Needed: the lining between a patient's thigh and the hard cuff of a powered leg brace, 100 a year.

Heights are from the knee's axis. The cuff's shell is a cone inside, 167 mm across at its top edge at 215 and 146 mm at its lower edge at 60. It covers the outer side and the back, from 36 to 268 degrees counted from the front. Behind the knee it is cut away: the cut starts 36 mm behind the cone's axis at the lower edge and rises to 148 at 58 mm. Two 38 mm straps close the front, at heights 83 and 163, and must not touch the skin.

The knee bends to 112 degrees, and the calf then comes up behind the thigh. At the joint's peak of 110 Nm the cuff pushes on the thigh with about 640 N. Patients may not feel pressure sores forming, so no hard edge may reach them. The lining is opened to let the leg in, and it is washed between patients.

The lining has to go right round, because the straps press where there is no shell. It is 5 mm padded fabric, cut flat and wrapped to the shell's 4 degree cone, with a narrow seam in front where it opens.

It is 167 mm high at the front and stands 5 mm above the shell's top edge and 7 mm below its lower edge, so at the outer side neither edge meets the skin.

Toward the back its lower edge rises in a smooth curve, by 66 mm in the middle. That leaves 101 mm of height there and makes room for the calf when the knee bends. It still hangs 29 mm below the shell's cut-away edge. Where the cut starts, 120 degrees from the front on either side, the shell has two hard corners. A plain curve from the sides to the back would end up to 9 mm above them, and they could press on the skin. So the lower edge stays at full depth as far as the corners and only then rises, to meet that curve at 140 degrees. This makes the lining 16 mm longer at the corners: 7 mm of it stand below them, and at least 5 mm beyond them toward the back.

The 640 N act on at least 150 × 67 mm of back, where the shell stands behind the lining, which is about 0.06 MPa at peak torque.

The model, in CadQuery:

```python
"""Thigh pad. The origin is on the cone's axis at the hip's height, 425 mm above the knee's axis; z is up, and the front is toward -y."""

from math import cos, radians
import cadquery as cq

CUFF_SIZES = {440: (-18, -12), 480: (-9, -6), 520: (0, 0), 580: (12, 8)}  # the narrowest pelvis for each size, and what it adds to the radii of thigh and shin
THIGH_GROWTH = CUFF_SIZES[520][0]  # the size that is fitted
CUFF_TAPER = 4
PAD_T = 5
THIGH_CUFF = dict(top=-205, height=167, radius=84 + THIGH_GROWTH)
PAD_ARC = 359
KNEE_HOLLOW = 66
CORNER_ARC, CORNER_RISE = 125, 2.6  # so far round from the front the lower edge covers the shell's corners; then it rises by so much a degree, up to the hollow's curve


def cuff_section(cuff, angle):
    """The plane of the cuff's wall at that angle from the front: x out of the pad's skin, y up along it from its top."""
    around = cq.Location((0, 0, 0), (0, 0, 1), angle - 90)
    wall = cq.Location((cuff["radius"], 0, cuff["top"]), (0, 1, 0), CUFF_TAPER)
    return cq.Plane(around * wall * cq.Location(cq.Plane.named("XZ")))


def thigh_pad_height(angle):
    past_corner = max(0, 180 - abs(180 - angle) - CORNER_ARC)
    return THIGH_CUFF["height"] - min(KNEE_HOLLOW * cos(radians(angle)) ** 2, CORNER_RISE * past_corner)


sections = []
for k in range(37):
    angle = (360 - PAD_ARC) / 2 + PAD_ARC * k / 36
    height = thigh_pad_height(angle)
    section = cq.Face.makePlane(height, PAD_T).moved(cq.Location((-PAD_T / 2, -height / 2, 0)))
    sections.append(section.moved(cuff_section(THIGH_CUFF, angle).location).outerWire())

pad = cq.Solid.makeLoft(sections)

result = cq.Workplane(obj=pad)
```
